Under the rinse port of a sample changer, this part catches what runs over and leads it away; a leaking solvent valve can give 0.15 mL a second. It lies on a flat steel floor. From the port's axis, with x right and y to the rear, it has room from x −28 to 27 and y −72 to 23.5. The port has a 38 mm flange whose underside must be 10 mm above the floor; two M3 screws at x ±15 pass down from it into closed nuts in the floor, and it is pressed down with 34 N. An 8 mm drain hose on an M6 barb must leave to the rear between x 16 and 27, beside a column and over a 3 mm foam gasket that lies on the floor from y 23.5 back. Make 150 a year.

The port needs a firm seat at 10 mm and the liquid needs to lie lower, so the pan has two levels. Folded sheet would need welding for that; at this volume I mill it from 6061 bar.

The outside is 52 × 92 × 16 mm with 2 mm walls. Ahead of the port the floor drops to 5 mm, and a 6 mm gutter runs back along the right side to the drain. About 12 mL gathers there before liquid stands round the port's foot. A solid corner at the rear right holds the M6 thread. Its 5 mm core hole cuts 0.2 mm below the gutter's floor; only the barb's 4 mm bore, 0.3 mm above that floor, holds back a film.

With liquid at seat level, 2.7 mm above the drain's axis, a 4 mm barb passes about 1.7 mL a second, ten times the leak. Inside corners of 2.7 mm let a 5 mm cutter do sump and gutter.

What runs over comes down the port, and wets its foot and screws at once. The two 3.4 mm screw holes leave 0.2 mm round each screw, so under a port set dry, solvent would seep through to the floor under the pan; the closed nuts would only stop it from going further. I therefore have the port set in solvent-proof polysulfide sealant, under the whole flange and under both screw heads and their washers. Only 1.3 mm of seat lies between the right hole and the gutter, so the film must reach the seat's edge there; what squeezes out is wiped from the gutter. The screws draw the flange down onto the metal while the sealant is soft, so the seat stays at 10 mm, and the sealant cures before any solvent is let in. A port that has been taken off is cleaned and bedded anew.

The part in FreeCAD (millimetres):

```python
"""Drip pan."""

import math
import FreeCAD as App
import Part
from FreeCAD import Vector

PITCH = {2.5: 0.45, 3: 0.5, 4: 0.7, 5: 0.8, 6: 1}
CLEAR = {2.5: 2.9, 3: 3.4, 4: 4.5, 5: 5.5, 6: 6.6}
PAN_HALF, PAN_F, PAN_B, PAN_H, PAN_WALL, PAN_CORNER = 26, -69, 23, 16, 2, 2.7
PAN_FLOOR, PAN_SEAT, SUMP_B, GUTTER_W, GUTTER_B = 5, 10, -20, 6, 14
DRAIN_Z = 7.3
PORT_SCREWS = 15

DRAIN = Vector(PAN_HALF - PAN_WALL - GUTTER_W / 2, PAN_B, DRAIN_Z)


def outline(points, z):
    """A face at height z through square corners (x, y, radius)."""
    edges = []
    last = None
    first = None
    for i, (x, y, radius) in enumerate(points):
        corner = Vector(x, y, z)
        before = Vector(points[i - 1][0], points[i - 1][1], z) - corner
        after = Vector(*points[(i + 1) % len(points)][:2], z) - corner
        before.normalize()
        after.normalize()
        start = corner + before * radius
        middle = corner + (before + after) * (radius * (1 - math.sqrt(0.5)))
        end = corner + after * radius
        if last is None:
            first = start
        else:
            edges.append(Part.LineSegment(last, start).toShape())
        edges.append(Part.Arc(start, middle, end).toShape())
        last = end
    edges.append(Part.LineSegment(last, first).toShape())
    return Part.Face(Part.Wire(edges))


def slab(a, b, points):
    """Extrudes the outline along Z from a to b."""
    return outline(points, a).extrude(Vector(0, 0, b - a))


def drill(place, way, d, depth, skip=0):
    """A hole that runs from the place along way."""
    return Part.makeCylinder(d / 2, depth, place + way * skip, way)


def tap(place, way, d, depth):
    """A thread, with its core hole three pitches deeper; at the drain this opens into the gutter."""
    return [drill(place, way, d, depth),
            drill(place, way, d - PITCH[d], 3 * PITCH[d], depth)]


PAN_IN, PAN_FRONT = PAN_HALF - PAN_WALL, PAN_F + PAN_WALL
GUTTER_L, DRAIN_BOSS = PAN_IN - GUTTER_W, PAN_IN - GUTTER_W - PAN_WALL
PAN_OUTLINE = [(-PAN_HALF, PAN_F, 5), (PAN_HALF, PAN_F, 5), (PAN_HALF, PAN_B, 1), (-PAN_HALF, PAN_B, 1)]
PAN_BASIN, PAN_SUMP = [[(x, y, PAN_CORNER) for x, y in [(-PAN_IN, PAN_FRONT), (PAN_IN, PAN_FRONT), (PAN_IN, GUTTER_B), (step, GUTTER_B), (step, back), (-PAN_IN, back)]]
                       for step, back in ((DRAIN_BOSS, PAN_B - PAN_WALL), (GUTTER_L, SUMP_B))]
PAN_HOLES = [Vector(x, 0, PAN_SEAT) for x in (PORT_SCREWS, -PORT_SCREWS)]  # sealed by the sealant under the port's flange and screw heads

# the port stands on its raised seat; what runs over gathers in the sump, and leaves by the gutter and the drain
pan = slab(0, PAN_H, PAN_OUTLINE)
pan = pan.cut(slab(PAN_SEAT, PAN_H, PAN_BASIN))
pan = pan.cut(slab(PAN_FLOOR, PAN_SEAT, PAN_SUMP)).removeSplitter()
for place in PAN_HOLES:
    pan = pan.cut(drill(place, Vector(0, 0, -1), CLEAR[3], PAN_SEAT))
for hole in tap(DRAIN, Vector(0, -1, 0), 6, PAN_B - GUTTER_B - 1):
    pan = pan.cut(hole)

result = pan.removeSplitter()
Part.show(result)
```
